We need the link between a robot's upright base axis (J1) and its level shoulder axis (J2). Datum: J1 and the bench face, x forward, y left.

It sits at z 198 on a turntable with a 140 mm spigot, 3 high, and eight M6 screws from below on a 162 circle, the first 9° left of forward. J2 runs across at x 75, z 335. Its reducer seats at y 82, facing left: body 115, 32.5 deep, twelve M5 on 132. Two 8 mm stop pins enter 9 mm at radius 66, at 225° and 285° from forward. The motor plate lies against a face at y 30 that looks right, with four M5 at radius 48. The motor, 60 square, sits 60 from J2 toward 210° and reaches y −91. A cover closes the right side at y −60, on four M4. The part also takes two earth wires (M4), a transport eye on the left (two M6, 30 apart) and an M20 x 1.5 plug on the right.

The upper arm swings past outside y 71. On the base, 118 behind J1, stands a 22 mm stop up to z 206.5. It must be met just past ±170°, at 2.2 kN. J2 peaks at 330 N m. Yearly need: 1,200.

Two crossing bores, a motor bay and cable room call for a cored casting: A356, gravity die cast, T6, milled from below and from both sides.

A skirt about 202 mm across flows up into a barrel of 144 mm round J2. A second round bay beside the barrel takes the motor, and the right side stays open so that the motor goes in there. Walls are 5 to 6 mm, except in front, where the skirt thickens from 5 mm at z 215 to about 12 mm at z 245. The foot flange is 12 mm, so the M6 threads run right through two diameters of metal.

The stop is met by a lug in front, 16 mm wide and reaching 121 mm from J1. Contact comes when the centres are 8 + 11 = 19 mm apart at radius 118. That is 9.3° short of half a turn, or 170.7°.

On the left the skirt is scooped out round J2, to a radius of 108.5 mm, where the upper arm passes. The barrel blends into the skirt with a 10 mm radius.

The part in FreeCAD (millimetres):

```python
"""Turret."""

import math

import FreeCAD as App
import Part
from FreeCAD import Vector


def polar(radius, angle, centre=(0, 0)):
    return centre[0] + radius * math.cos(math.radians(angle)), centre[1] + radius * math.sin(math.radians(angle))


def ring(circle, count, start=0, centre=(0, 0)):
    return [polar(circle / 2, start + 360 * k / count, centre) for k in range(count)]


SHOULDER = (75, 335)  # J2, ahead of J1 and above the bench
POSE = {"J1": -9}
WALL = 5
DRAFT = math.tan(math.radians(1.5))
PRINT = 25  # how far a core reaches out of its opening
LEAD_IN = 0.5
PITCHES = {4: 0.7, 5: 0.8, 6: 1, 20: 1.5}
SIZE_32 = {"flange": 147, "thick": 11, "circle": 132, "screw": 5, "body": 115, "depth": 32.5}
STOPS = {"J2": {"angle": 255, "height": 20, "dowel": (8, 40)}}
STOP_DOWEL = 30
STOP_PLAY = 0.2  # of a stop's pins in flange and casting, whose holes are made apart, each to 0.05 on its pitch
MAIN_STAGE = {"plate": -52}
MOTOR_WAY = {"J2": 210}  # from the axis to the motor
MAIN_LUGS = [polar(48, a) for a in (67.5, 157.5, 202.5, 292.5)]
TURRET_CIRCLE = 162
TURRET_FOOT, TURRET_FLANGE, TURRET_BORE = 198, 12, 140
NECK = [  # z, rear, front, half width, fullness at the rear and in front
    (198, -101, 101, 101, 0.552, 0.552),
    (215, -101, 101, 101, 0.552, 0.552),
    (234, -101, 101, 101, 0.552, 0.552),
    (247, -97, 101, 94, 0.56, 0.6),
    (257, -85, 103, 79, 0.62, 0.72),
    (271, -71, 110, 63, 0.7, 0.88),
    (292, -53, 126, 56, 0.76, 0.92),
    (330, -22, 130, 54, 0.8, 0.9),
    (368, 28, 124, 50, 0.8, 0.8),
]
BARREL, MOTOR_BAY = 72, (14, 292, 49)
TURRET_RIGHT, TURRET_LEFT, SHOULDER_RING = -60, 69.5, 81
J2_SEAT, ARM_SWEEP = 82, 108.5  # the skirt is scooped out where the upper arm swings past, to the end of its buffers' stroke
ARM_SHELF, ARM_SHELF_FALL = 239, 6  # height of the skirt under the upper arm, and the degrees by which it falls to the rear
LUG_REACH, LUG_HALF, LUG_EDGE = 121, 8, 2
NECK_BLEND, LUG_BLEND, PAD_BLEND = 10, 3, 1.5  # where the barrel, the lug and the plug's boss flow into the skirt
EYE_PAD, EYE_PITCH, SIDE_PLUG, PAD_FACE = (-18, 220), 30, (-15, 220.5), 103
EYE_OVAL, SKIRT_HOLE = (25, 14), (-2, 202)
TURRET_EARTHS, TURRET_EARTH_FACE = [polar(56, 102, SHOULDER), polar(56, 82, SHOULDER)], -40
TURRET_COVER_SCREWS = [(10, 251), polar(64, -25, SHOULDER), polar(64, 55, SHOULDER), polar(64, 135, SHOULDER)]
TURNS = {"X": App.Rotation(Vector(1, 1, 1), 120), "Y": App.Rotation(Vector(1, 0, 0), 90), "Z": App.Rotation()}


def spot(axis, level, point=(0, 0)):
    """The place at a level along an axis; point holds the other two coordinates, in their order."""
    k = "XYZ".index(axis)
    return Vector(*point[:k], level, *point[k:])


def lay(shape, axis, level):
    """An outline laid square to an axis; its coordinates are the other two, in their order."""
    return shape.transformed(App.Placement(spot(axis, level), TURNS[axis]).toMatrix())


def hull(circles, inset=0):
    """The outline round circles (u, v, radius), listed anticlockwise."""
    circles = [(u, v, r - inset) for u, v, r in circles]
    pairs = list(zip(circles, circles[1:] + circles[:1]))
    ways = [math.degrees(math.atan2(b[1] - a[1], b[0] - a[0]) - math.acos((a[2] - b[2]) / math.dist(a[:2], b[:2]))) for a, b in pairs]
    edges = []
    for (a, b), before, way in zip(pairs, ways[-1:] + ways, ways):
        arc = [Vector(*polar(a[2], before + (way - before) % 360 * f, a), 0) for f in (0, 0.5, 1)]
        edges.append(Part.Arc(*arc).toShape())
        edges.append(Part.LineSegment(Vector(*polar(a[2], way, a), 0), Vector(*polar(b[2], way, b), 0)).toShape())
    return Part.Face(Part.Wire(edges))


def outline(points):
    """A polygon; a third number rounds that corner."""
    places = [Vector(p[0], p[1], 0) for p in points]
    corners = []
    for i, (here, point) in enumerate(zip(places, points)):
        if len(point) == 2:
            corners.append([here])
            continue
        r = point[2]
        back = (places[i - 1] - here).normalize()
        ahead = (places[(i + 1) % len(places)] - here).normalize()
        half = back.getAngle(ahead) / 2
        inward = (back + ahead).normalize()
        reach = r / math.tan(half)
        corners.append([here + back * reach, here + inward * (r / math.sin(half) - r), here + ahead * reach])
    edges = []
    for corner, following in zip(corners, corners[1:] + corners[:1]):
        if len(corner) == 3:
            edges.append(Part.Arc(*corner).toShape())
        edges.append(Part.LineSegment(corner[-1], following[0]).toShape())
    return Part.Face(Part.Wire(edges))


def prism(face, axis, start, end):
    return lay(face, axis, start).extrude(spot(axis, end - start))


def rod(d, axis, start, end, point=(0, 0), taper=0):
    """A cylinder along an axis; with taper it widens toward its end."""
    base, way, length = spot(axis, start, point), spot(axis, math.copysign(1, end - start)), abs(end - start)
    if taper:
        return Part.makeCone(d / 2, d / 2 + taper * length, length, base, way)
    return Part.makeCylinder(d / 2, length, base, way)


def profile(points):
    """The half section of a round piece, from (diameter, y) corners."""
    return lay(outline([(y, d / 2, *rest) for d, y, *rest in points]), "X", 0)


def stack(circles, axis, levels):
    """A solid through one outline, drawn in by an inset at each (level, inset)."""
    return Part.makeLoft([lay(hull(circles, inset).OuterWire, axis, level) for level, inset in levels], True, True)


def drafted(circles, right, left):
    """A block across y, with draft to both sides of the parting at y = 0."""
    return stack(circles, "Y", [(y, abs(y) * DRAFT) for y in (right, 0, left)])


def above(shape, level):
    """The part of a shape over a height."""
    return shape.cut(Part.makeBox(600, 600, 300, Vector(-300, -300, level - 300)))


def middle(edge):
    return edge.valueAt(edge.getParameterByLength(edge.Length / 2))


def new_edges(first, second, combined):
    """The edges along which two shapes meet."""
    old = Part.makeCompound(first.Edges + second.Edges)
    return [e for e in combined.Edges if Part.Vertex(middle(e)).distToShape(old)[0] > 0.001]


def blend(rows, count):
    """Rows at even steps on smooth curves through the given ones."""
    steps = [math.hypot(b[0] - a[0], max(abs(v - u) for u, v in zip(a[1:3], b[1:3]))) for a, b in zip(rows, rows[1:])]
    rates = [[(v - u) / h for u, v in zip(a, b)] for a, b, h in zip(rows, rows[1:], steps)]
    slopes = [rates[0], *([2 * p * q / (p + q) if p * q > 0 else 0 for p, q in zip(a, b)] for a, b in zip(rates, rates[1:])), rates[-1]]
    out = []
    for i in range(count):
        s, k = i * sum(steps) / (count - 1), 0
        while k < len(steps) - 1 and s > steps[k]:
            s, k = s - steps[k], k + 1
        t, h = s / steps[k], steps[k]
        weights = ((1 + 2 * t) * (1 - t) ** 2, t * t * (3 - 2 * t), t * (1 - t) ** 2 * h, t * t * (t - 1) * h)
        out.append([sum(w * v for w, v in zip(weights, column)) for column in zip(rows[k], rows[k + 1], slopes[k], slopes[k + 1])])
    return out


def machine(piece, cuts):
    """Takes the machined features off a piece.

    Each is a kind (recess, seat (a bored fit), drill, tap or tap through), an axis, the mouth, the floor, a size and points.
    """
    for kind, axis, mouth, floor, size, points in cuts:
        down = math.copysign(1, floor - mouth)
        past = 2 * PITCHES[size] * down if kind == "tap through" else 0
        piece = piece.cut([rod(size, axis, mouth, floor + past, p) for p in points])
        if kind == "seat":
            piece = piece.cut([rod(size, axis, mouth + LEAD_IN * down, mouth, p, 1) for p in points])
        if kind == "tap":  # the drill goes two pitches deeper than the thread
            piece = piece.cut([rod(size - PITCHES[size], axis, floor, floor + 2 * PITCHES[size] * down, p) for p in points])
    return piece


def reducer_seat(r, axis, seat, deep, centre=(0, 0)):
    """The bore and the twelve threads that take a hollow reducer."""
    return [
        ("seat", axis, seat, seat - deep, r["body"], [centre]),
        ("tap", axis, seat, seat - (2 * r["screw"] + 2), r["screw"], ring(r["circle"], 12, 0, centre)),
    ]


def stop_seat(joint, r, seat, centre=(0, 0)):
    """Holes for the pins that go through a stop and the reducer's flange into the casting."""
    stop = STOPS[joint]
    d, length = stop["dowel"]
    holes = [polar(r["circle"] / 2, stop["angle"] + way * STOP_DOWEL, centre) for way in (-1, 1)]
    return ("drill", "Y", seat, seat + r["thick"] + stop["height"] - length - 1, d + STOP_PLAY, holes)


def earth_seats(axis, cast, face, points):
    """A bare spot face and a thread for each earth wire."""
    return [("recess", axis, cast, face, 13, points), ("tap", axis, face, face + math.copysign(7.5, face - cast), 4, points)]


def turned(points, angle, centre=(0, 0)):
    return [polar(math.hypot(*p), angle + math.degrees(math.atan2(p[1], p[0])), centre) for p in points]


def spoke(point, centre, reach, r):
    """A lug from a screw outward, away from a centre."""
    return [(*point, r), (*polar(reach, math.degrees(math.atan2(point[1] - centre[1], point[0] - centre[0])), centre), r)]


def oval(half_axes, grow=0, centre=(0, 0)):
    return Part.Wire(Part.Ellipse(Vector(*centre, 0), half_axes[0] + grow, half_axes[1] + grow).toShape())


def motor_lug(point, centre, reach, r, axis, seat, top):
    """A lug from the wall, with a raised pad on which a motor plate slides."""
    return [prism(hull(spoke(point, centre, reach, r)), axis, seat + 1, top), prism(hull(spoke(point, centre, math.dist(point, centre) + 1, r)), axis, seat - 2, top)]


def neck(wall):
    """The turret's skirt, flowing up into the barrel, with a facet on each side for the arm and the cover."""
    wires = []
    for z, rear, front, half, full_rear, full_front in blend(NECK, 22):
        sink = wall * min(max((z - NECK[1][0]) / 30, 0), 1)
        rear, front, half, z = rear + wall, front - wall - 1.5 * sink, half - wall, z - 0.6 * sink
        mid, edges = (rear + front) / 2, []
        for tip, y, k in ((rear, half, full_rear), (front, half, full_front), (front, -half, full_front), (rear, -half, full_rear)):
            curve = Part.BezierCurve()
            curve.setPoles([Vector(tip, 0, z), Vector(tip, k * y, z), Vector(mid + k * (tip - mid), y, z), Vector(mid, y, z)])
            edges.append(curve.toShape())
        wires.append(Part.Wire(edges))
    left, right = TURRET_LEFT - 3 - wall, TURRET_RIGHT + 2 + wall
    skirt = Part.makeLoft(wires, True, False, False, 8)
    shelf = prism(outline([(left, 180), (left, 0, 4), (115, -3), (115, 180)]), "X", -150, 150)
    skirt = skirt.cut(shelf.rotated(Vector(0, 0, 0), Vector(0, 1, 0), -ARM_SHELF_FALL).translated(Vector(0, 0, ARM_SHELF - wall)))
    skirt = skirt.cut(prism(outline([(right, 420), (right, 242 - wall, 3), (-115, 235 - wall), (-115, 420)]), "X", -150, 150))
    return skirt.cut(rod(2 * (ARM_SWEEP + wall), "Y", left, 115, SHOULDER, 0.05))


TURRET_SIDE = [(*SHOULDER, BARREL), MOTOR_BAY]


def turret_body():
    section = profile([(0, 46), (2 * BARREL - 8, 46), (2 * SHOULDER_RING, 58, 4), (2 * SHOULDER_RING - 0.6, TURRET_LEFT), (SIZE_32["flange"] - 1, TURRET_LEFT),
                       (SIZE_32["flange"] - 2, J2_SEAT), (0, J2_SEAT)])
    collar = section.revolve(Vector(0, 0, 0), Vector(0, 1, 0), 360).translated(spot("Y", 0, SHOULDER))

    barrel = drafted(TURRET_SIDE, TURRET_RIGHT, 60)
    barrel = barrel.makeFillet(8, [e for e in barrel.Edges if middle(e).y > 59.9])

    lug = drafted([(LUG_REACH - 4, 185, 4), (LUG_REACH - 4, 210, 4), (90, 242, 4), (90, 185, 4)], -LUG_HALF, LUG_HALF)
    lug = lug.makeFillet(LUG_EDGE, [e for e in lug.Edges if abs(middle(e).y) > LUG_HALF - 0.1])
    lug = above(lug, TURRET_FOOT)

    body = neck(0)
    for boss, radius in ((barrel, NECK_BLEND), (lug, LUG_BLEND), (rod(26, "Y", -PAD_FACE, -88, SIDE_PLUG, 0.1), PAD_BLEND)):
        skirt = body
        body = skirt.fuse(boss).removeSplitter()
        body = body.makeFillet(radius, [e for e in new_edges(skirt, boss, body) if abs(middle(e).y - TURRET_RIGHT) > 3])  # but not at the cover's seat
    body = body.fuse(collar)
    body = body.fuse(Part.makeLoft([lay(oval(EYE_OVAL, grow, EYE_PAD), "Y", y) for y, grow in ((84, 1), (PAD_FACE, 0))], True))
    return body.removeSplitter()


def turret_room():
    lug = J2_SEAT + MAIN_STAGE["plate"]
    room = above(neck(WALL), TURRET_FOOT + TURRET_FLANGE)
    room = room.cut(rod(2 * SHOULDER_RING - 6, "Y", 54, 90, SHOULDER))
    for space in (
        prism(hull(TURRET_SIDE, WALL + 1), "Y", TURRET_RIGHT + 9, 54),
        prism(hull(TURRET_SIDE, 9), "Y", TURRET_RIGHT - PRINT, TURRET_RIGHT + 9),
        rod(SIZE_32["body"] - 5, "Y", 50, J2_SEAT + PRINT, SHOULDER),
        rod(TURRET_BORE - 5, "Z", TURRET_FOOT - PRINT, TURRET_FOOT + TURRET_FLANGE + 1),
    ):
        room = room.fuse(space)
    room = room.removeSplitter()
    for point in turned(MAIN_LUGS, MOTOR_WAY["J2"], SHOULDER):
        room = room.cut(motor_lug(point, SHOULDER, BARREL + 2, 7, "Y", lug, 56))
    for point in TURRET_EARTHS:
        room = room.cut(prism(hull(spoke(point, SHOULDER, BARREL, 6)), "Y", TURRET_EARTH_FACE - 1.5, TURRET_EARTH_FACE + 11))
    return room.cut([rod(12, "Y", TURRET_RIGHT - PRINT, TURRET_RIGHT + 14, p) for p in TURRET_COVER_SCREWS])


def turret_cuts():
    lug = J2_SEAT + MAIN_STAGE["plate"]
    lugs = turned(MAIN_LUGS, MOTOR_WAY["J2"], SHOULDER)
    top = TURRET_FOOT + TURRET_FLANGE
    return [
        ("seat", "Z", TURRET_FOOT, top + 0.5, TURRET_BORE, [(0, 0)]),
        ("tap through", "Z", TURRET_FOOT, top, 6, ring(TURRET_CIRCLE, 8, -POSE["J1"])),
        *reducer_seat(SIZE_32, "Y", J2_SEAT, SIZE_32["depth"] + 1, SHOULDER),
        stop_seat("J2", SIZE_32, J2_SEAT, SHOULDER),
        ("tap through", "Y", PAD_FACE, 88, 6, ring(EYE_PITCH, 2, 0, EYE_PAD)),  # for the transport eye
        ("drill", "Y", NECK[0][3], 95, 3, [SKIRT_HOLE]),
        ("recess", "Y", lug - 3, lug, 21, turned([(0.98 * x, 0.98 * y) for x, y in MAIN_LUGS], MOTOR_WAY["J2"], SHOULDER)),
        *earth_seats("Y", TURRET_EARTH_FACE - 2, TURRET_EARTH_FACE, TURRET_EARTHS),
        ("tap", "Y", TURRET_RIGHT, TURRET_RIGHT + 9, 4, TURRET_COVER_SCREWS),
        ("tap through", "Y", -PAD_FACE, -92, 20, [SIDE_PLUG]),
        ("tap", "Y", lug, lug + 11, 5, lugs),
    ]


turret = turret_body().cut(turret_room())
turret = machine(turret, turret_cuts())

result = turret.removeSplitter()
Part.show(result)
```
